- Endless track for one side of a pool robot that drives on tiles, liner and vertical walls.
- Datum: front axle; x from the robot's mid-plane.
- Front wheel, driving: 60 teeth, tip radius 70.5 mm. Rear wheel: 40 teeth, tip radius 46.5. Teeth 2.7 high, 4 wide at the root, 2.6 at the tip; wheels from x = 157 to 185.
- The rear axle lies 331 mm aft and 24 mm lower, and neither axle can be adjusted.
- Ground: 76 mm below the front axle.
- Side plates: the inner one ends at x = 156, the outer one begins at 190; both end 0.7 mm inside the wheels' tip radius.
- Drive: 2.8 N m at the front wheel, 5.4 in a jam. Grip on dry ground is at most 33 N.
- It must not run off sideways when the robot turns.
- Sand, chlorine, salt; 40,000 a year.

With fixed axles the track must tension itself, so it is moulded in one piece from TPU, 1% short. The band is 40 x 3 mm; at a modulus of 25 MPa that stretch pulls 120 x 25 x 0.01 = 30 N. One run would slacken at 60 N of drive. Grip ends at 33 N, but in a jam, at 75 N, the track may skip.

The ground leaves 5.5 mm outside the wheels: 3 for the band and 2.5 for 69 cross ribs, about 15 mm apart.

Inside are 138 teeth, two for each rib. Stretched, they stand 7.55 mm apart at mid-band, which closes up to the wheels' pitch in the bends. They are 2.3 mm high, so they don't bottom in the 2.7 mm gaps.

A horn 4.6 mm high stands at the outer end of every tooth, from x = 185.5 to 189.3. It runs between wheel and outer plate with 0.5 and 0.7 mm of play, and holds the track both ways.

The mould parts in the middle of the horns, so everything draws sideways.

The model, in CadQuery:

```python
"""Track. A ribbed band with teeth inside, and a row of guide horns along its outer edge.

X starts at the track's inner edge, 155 from the robot's mid-plane; Y runs aft from the front axle, and Z up from the ground, 76 below that axle.
"""

from math import acos, atan2, cos, degrees, radians, sin
import cadquery as cq

FRONT_Z, REAR_Z, WHEELBASE = 76, 52, 331
TRACK_X, TRACK_WIDTH, BAND, TREAD, TREADS = 155, 40, 3, 2.5, 69
LUG_HEIGHT, LUG_WIDTH, HORN_HEIGHT, HORN_X = 2.3, 29, 4.6, (185.5, 189.3)  # the horns run between wheel and side cover
STRETCH, KNEE = 1.9, 20  # a track is moulded 1% short, which tensions it to about 30 N; it is drawn so, this deep in its wheels
FRONT = (0, FRONT_Z)
REAR = (WHEELBASE, REAR_Z)
TRACK_SLOPE = 2 * degrees(atan2(FRONT_Z - REAR_Z, WHEELBASE))


def polar(r, angle):
    return cq.Vector(r * cos(radians(angle)), r * sin(radians(angle)))


def arc(centre, r, start, turn):
    return cq.Edge.makeThreePointArc(*[centre + polar(r, start + turn * t) for t in (0, 0.5, 1)])


def loop(inset):
    """The outline of the track as it is moulded: its runs lie where they do on the robot."""
    arcs = []
    for at, r, first, last in ((FRONT, FRONT_Z, 90 - TRACK_SLOPE, 270), (REAR, REAR_Z, -90, 90 - TRACK_SLOPE)):
        axle = cq.Vector(*at)
        turn = degrees(acos(1 - STRETCH / (r - KNEE)))
        arcs += [
            arc(axle + polar(r - KNEE, first), KNEE - inset, first, turn),
            arc(axle, r - STRETCH - inset, first + turn, last - first - 2 * turn),
            arc(axle + polar(r - KNEE, last), KNEE - inset, last - turn, turn),
        ]
    edges = []
    for a, b in zip(arcs, arcs[1:] + arcs[:1]):
        edges += [a, cq.Edge.makeLine(a.endPoint(), b.startPoint())]
    return edges


def track_places(count):
    """Even steps along the middle of the band, from the line through the axles; each place has its Y outward."""
    path = loop(TREAD + BAND / 2)
    lengths = [edge.Length() for edge in path]
    first = lengths[0] + lengths[1] + lengths[2] / 2  # the line through the axles halves the front arc
    places = []
    for k in range(count):
        along, i = (first + k * sum(lengths) / count) % sum(lengths), 0
        while along > lengths[i]:
            along -= lengths[i]
            i += 1
        point, way = path[i].positionAt(along / lengths[i]), path[i].tangentAt(along / lengths[i])
        places.append(cq.Location(point, cq.Vector(0, 0, 1), degrees(atan2(way.y, way.x)) + 180))
    return places


def row(x, width, count, points):
    """A row of equal ribs around the track, from x across the given width."""
    profiles = cq.Sketch().push(track_places(count)).polygon(points + points[:1])
    return cq.Workplane("YZ", origin=(x, 0, 0)).placeSketch(profiles).extrude(width)


out = BAND / 2
band = (
    cq.Sketch()
    .face(cq.Wire.assembleEdges(loop(TREAD)))
    .face(cq.Wire.assembleEdges(loop(TREAD + BAND)), mode="s")
)
treads = row(0.6, TRACK_WIDTH - 1.2, TREADS, [(-3.4, 0), (3.4, 0), (3.1, out + 1.1), (1.6, out + 1.1), (1.2, out + TREAD), (-1.2, out + TREAD), (-1.6, out + 1.1), (-3.1, out + 1.1)])
lugs = row(HORN_X[0] - LUG_WIDTH - TRACK_X, LUG_WIDTH, 2 * TREADS, [(-2.1, 0), (-1.1, -out - LUG_HEIGHT), (1.1, -out - LUG_HEIGHT), (2.1, 0)])
horns = row(HORN_X[0] - TRACK_X, HORN_X[1] - HORN_X[0], 2 * TREADS, [(-2.8, 0), (-1.4, -out - HORN_HEIGHT), (1.4, -out - HORN_HEIGHT), (2.8, 0)])

track = cq.Workplane("YZ").placeSketch(band).extrude(TRACK_WIDTH).union(treads).union(lugs).union(horns)

result = track
```
